Each end of a dosing pump's soft tube needs a connector to the hose outside. The pump tube has a 2 mm bore and a 1 mm wall; it stays on for life, and a bought tie 2.5 mm wide can be drawn round it, its middle 2.5 mm from the tube's end. The hose is soft PVC, 3 mm bore and 5 mm outside, and is pulled off by hand at every tube change. Acid, alkali and phosphate remover pass through at up to 0.5 bar, at about 50 ml/min, in a cabinet at up to 45 °C. Core pins in the mould may be no longer than 12 times their diameter. There are six in each unit, 120,000 a year.

PP withstands all three liquids and moulds cleanly at this size. The piece is parted along its axis, with a core pin from each end meeting under the flange. The pins are 7 and 10.5 mm long for bores of 1.4 and 2 mm, well inside the limit.

A 6 mm flange, 1.5 mm thick, stops both tubes. On the pump side the tail is 7 mm long: a 2.8 mm stem with a single cone, 3.3 mm across, at its tip. That leaves 4.2 mm of plain stem, so the tie sits behind the cone and the tube can't be drawn off over it.

The hose side is 9 mm long, with a 3.6 mm stem and two 4.2 mm ridges. The hose holds by its own stretch and can still be pulled off by hand.

The part in CadQuery (millimetres):

```python
"""Port barb."""

from math import radians, tan
import cadquery as cq

DRAFT = 0.6
LEAN = tan(radians(DRAFT))
FLANGE_D, FLANGE_T, PORT_IN, PORT_OUT = 6, 1.5, 7, 9
PORT_STEM, PORT_BORE, PORT_MOUTH, PORT_CONE = 2.8, 1.4, 2, 0.4  # barb for tube of 2 mm bore; the tie lies behind its short cone
STEM = 3.6
RIDGE = 4.2


def barb(start, end, stem, ridge, count=2, share=0.7):
    """(x, r) along a hose tail with its ridges at the end."""
    tooth = (end - start) * share / count
    points = [(start, stem / 2)]
    for k in range(count, 0, -1):
        points += [(end - k * tooth, stem / 2), (end - k * tooth, ridge / 2)]
    return [*points, (end, stem / 2 - 0.05)]


def passage(d, mouth):
    """(x, r) along a cored bore that narrows from its mouth to the origin."""
    return [(mouth, d / 2), (0, d / 2 - abs(mouth) * LEAN)]


profile = [
    *barb(0, -PORT_IN, PORT_STEM, PORT_STEM + 0.5, 1, PORT_CONE)[::-1],
    (0, FLANGE_D / 2),
    (FLANGE_T, FLANGE_D / 2),
    *barb(FLANGE_T, FLANGE_T + PORT_OUT, STEM, RIDGE),
    *passage(PORT_MOUTH, FLANGE_T + PORT_OUT),
    *passage(PORT_BORE, -PORT_IN)[::-1],
]

result = cq.Workplane("XY").polyline(profile).close().revolve(360, (0, 0, 0), (1, 0, 0))
```
